A ram presses round parts down while they turn. Its pad must turn with the part, so a ball bearing sits between them; this piece joins the pad to the bearing's outer ring.

- Bearing: 30 mm outside, 14 mm tall, fixed on the ram's lower end. A screw and a 15 mm washer hold its inner ring and stand 4 mm below it.
- Pad: below this piece, with a flat 25 mm shoulder and an M8 stud 15 mm long.
- Load: 1,870 N upward through the pad. When the ram lifts, only the pad's weight hangs on the bearing.
- Speed: up to 8 rpm.
- A welding torch's clamp, 32 mm wide and 40 mm tall, comes to 19 mm from the axis when the torch is upright and trimmed fully in. The torch also tilts up to 70° about the clamp's middle, its nozzle towards the axis; the wire ends 102 mm below that middle. A slide draws the torch back 100 mm, and its arm can swing it further out.
- Heat and spatter from an arc below.
- The bearing must be replaceable. 12 a year.

Everything here lies on one axis, so the piece is a cup turned from C45 bar, 36 mm outside, which leaves only 1 mm to the torch's clamp at its closest. Tilted more than 3° there, the clamp would touch the cup. Trimming 9 mm out would free the clamp, but not the torch below it: at 45° the wire's end moves 72 mm in, past the axis. So the torch must be drawn back on its slide before it is tilted; there the wire stays 39 mm from the axis even at 70°. Before the slide comes in again, the arm must be swung out far enough for wire, nozzle and clamp to clear the pad and the cup.

From the bottom, a 16 mm floor takes the pad's M8 stud with 1 mm to spare, so the pad's shoulder pulls up flat. Above it a 24 mm recess, 8 mm deep, gives the screw head and washer room to stand still while the cup turns round them.

Then comes the bearing's seat, bored 29.98 mm for a light press. The push goes through the step under the outer ring; even less all chamfers, some 160 mm² remain, so 1,870 N is 12 MPa.

Lifting loads only the pad's weight, so a 30 mm circlip in a 1.3 mm groove is enough to keep the bearing in, and it comes out with pliers. The groove is 31.4 mm across and leaves 2.3 mm of wall.

The part in CadQuery (millimetres):

```python
"""Tip cup."""

import cadquery as cq

CHAMFER = 0.5
TIP_BEARING_Z = 24
TIP_BEARING_TOP = TIP_BEARING_Z + 14  # 3200 bearing, 10 x 30 x 14
TOP = TIP_BEARING_TOP + 5
FLOOR = 16

# The outline (radius, z) of a round piece, to be revolved about z.
outline = [
    (0, 0),
    (36 / 2 - CHAMFER, 0),
    (36 / 2, CHAMFER),
    (36 / 2, TOP - CHAMFER),
    (36 / 2 - CHAMFER, TOP),
    (29.98 / 2 + CHAMFER, TOP),
    (29.98 / 2, TOP - CHAMFER),
    # circlip's groove
    (29.98 / 2, TIP_BEARING_TOP + 1.3),
    (31.4 / 2, TIP_BEARING_TOP + 1.3),
    (31.4 / 2, TIP_BEARING_TOP),
    (29.98 / 2, TIP_BEARING_TOP),
    # bearing seat
    (29.98 / 2, TIP_BEARING_Z),
    (24 / 2 + CHAMFER, TIP_BEARING_Z),
    (24 / 2, TIP_BEARING_Z - CHAMFER),
    (24 / 2, FLOOR),
    (0, FLOOR),
]

result = (
    cq.Workplane("XZ")
    .polyline(outline)
    .close()
    .revolve(360, (0, 0, 0), (0, 1, 0))
    # M8 thread through the floor
    .faces("<Z")
    .workplane(origin=(0, 0, 0))
    .hole(8)
)
```
